Inside a floor scrubber's nose, a small frame holds two cameras and a lidar, together about 0.4 kg, and steadies the top of the nose. This part is the frame's base, which lies flat against an upright sheet wall. Two M6 screws come through the wall from behind, 86 mm apart, with large washers in 22 mm holes, so the frame can be clamped up to 8 mm off its place. Measured down from the line of those screws, two upright webs of 3 mm sheet join the base from 30 to 178 mm, with their outer faces 66 mm apart. Only the rear of the wall can be reached when the screws are tightened. The space is dry. Quantity: 300 a year.

Since nobody can hold a nut on the front, the threads must be fixed in this part. It is a plate of 3 mm aluminium 5052, laser-cut, which welds to the webs and takes self-clinching M6 nuts in two 8.7 mm holes.

The plate measures 104 × 188 mm. Its height covers the whole length of the webs, with 10 mm left above the screw line. Its width puts the nuts outside the webs: an 11 mm nut body clears a web by 43 − 5.5 − 33 = 4.5 mm. They also sit 30 mm above the webs' ends, so the press tool reaches them after welding.

The rear face is plain and flat, so the plate can slide on the wall until it is clamped. Three 40 mm holes between the webs take out about 30 g.

CAD program (build123d, mm):

```python
"""Frame foot, drawn in its place in the scrubber: z is the height above the floor, y points forward.

The line of the screws lies at z = 1140, and the rear face, which meets the wall, at y = 584.
"""

import math
from build123d import *

UP = (0, 0, 1)
RIGHT = (1, 0, 0)
ASTERN = (0, -1, 0)
BASE = (Align.CENTER, Align.CENTER, Align.MIN)
CLINCH = {4: (5.4, 7.9, 2), 6: (8.7, 11, 4)}  # self-clinching nuts: hole, body, height


def at(point, way=UP, across=None):
    """A place whose z points along way."""
    return Plane(origin=point, x_dir=across, z_dir=way).location


def grid(place, dx, dy):
    """Places in a rectangle about a place; a pitch of 0 gives a pair."""
    return [place * Pos(x, y) for x in sorted({-dx / 2, dx / 2}) for y in sorted({-dy / 2, dy / 2})]


def lift(places, height):
    return [p * Pos(0, 0, height) for p in places]


def run(corners, shift=0.0, closed=False):
    """Lines and arcs through corners (x, y, radius), shifted to their left."""
    points = [Vector(*c[:2]) for c in corners]
    ways = [(b - a).normalized() for a, b in zip(points, points[1:] + points[:1])]
    left = lambda w: Vector(-w.Y, w.X)
    marks = []
    for k, (point, corner) in enumerate(zip(points, corners)):
        a, b = ways[k - 1], ways[k]
        if not closed and k in (0, len(points) - 1):
            marks.append([point + left(a if k else b) * shift])
            continue
        turn = math.atan2(a.cross(b).Z, a.dot(b))
        tip = point + (left(a) + left(b)) * (shift / (1 + a.dot(b)))
        radius = corner[2] - math.copysign(1, turn) * shift if len(corner) > 2 and corner[2] else 0
        back, sag = radius * math.tan(abs(turn) / 2), radius * (1 / math.cos(turn / 2) - 1)
        marks.append([tip - a * back, tip + (b - a).normalized() * sag, tip + b * back] if radius > 0.01 else [tip])
    edges = []
    for k, mark in enumerate(marks):
        after = marks[(k + 1) % len(marks)][0]
        if len(mark) == 3:
            edges.append(Edge.make_three_point_arc(*mark))
        if (closed or k < len(marks) - 1) and (after - mark[-1]).length > 1e-4:
            edges.append(Edge.make_line(mark[-1], after))
    return edges


def outline(corners, inset=0.0, plane=Plane.XY):
    """The face inside corners (x, y, radius), drawn smaller all round by inset."""
    if sum(a[0] * b[1] - a[1] * b[0] for a, b in zip(corners, [*corners[1:], corners[0]])) < 0:
        corners = corners[::-1]
    return plane * Face(Wire(run(corners, inset, True)))


def oblong(x0, y0, x1, y1, radius=0):
    return [(x0, y0, radius), (x1, y0, radius), (x1, y1, radius), (x0, y1, radius)]


def front(y):
    """A plane across the robot's length, drawn in x and z."""
    return Plane.XZ.offset(-y)


def holes(places, diameter, depth, above=0.0):
    """Holes down from the places, in the piece that is being built."""
    with Locations(*lift(places, -depth)):
        Cylinder(diameter / 2, depth + above, align=BASE, mode=Mode.SUBTRACT)


def pad(corners, plane, amount, mode=Mode.ADD):
    """An extrusion along a plane's normal, in the piece that is being built."""
    extrude(outline(corners, plane=plane), amount, dir=plane.z_dir, mode=mode)


TANK_FRONT = 582
WALL_T = 2
FRAME_T = 3
FRAME_FOOT = (52, 962, 1150)
FRAME_SCREWS = grid(at((0, TANK_FRONT, 1140), ASTERN, RIGHT), 86, 0)


def plate(corners, plane, thickness, cuts=()):
    """A flat piece with round holes (places, diameter)."""
    with BuildPart() as piece:
        pad(corners, plane, thickness)
        for places, diameter in cuts:
            holes(places, diameter, thickness + 1, thickness + 1)
    return piece.part


half, low, high = FRAME_FOOT

result = plate(oblong(-half, low, half, high, 6), front(TANK_FRONT + WALL_T + FRAME_T), FRAME_T, [(lift(FRAME_SCREWS, -4), CLINCH[6][0]), ([front(586).location * Pos(0, z) for z in (994, 1046, 1098)], 40)])
```
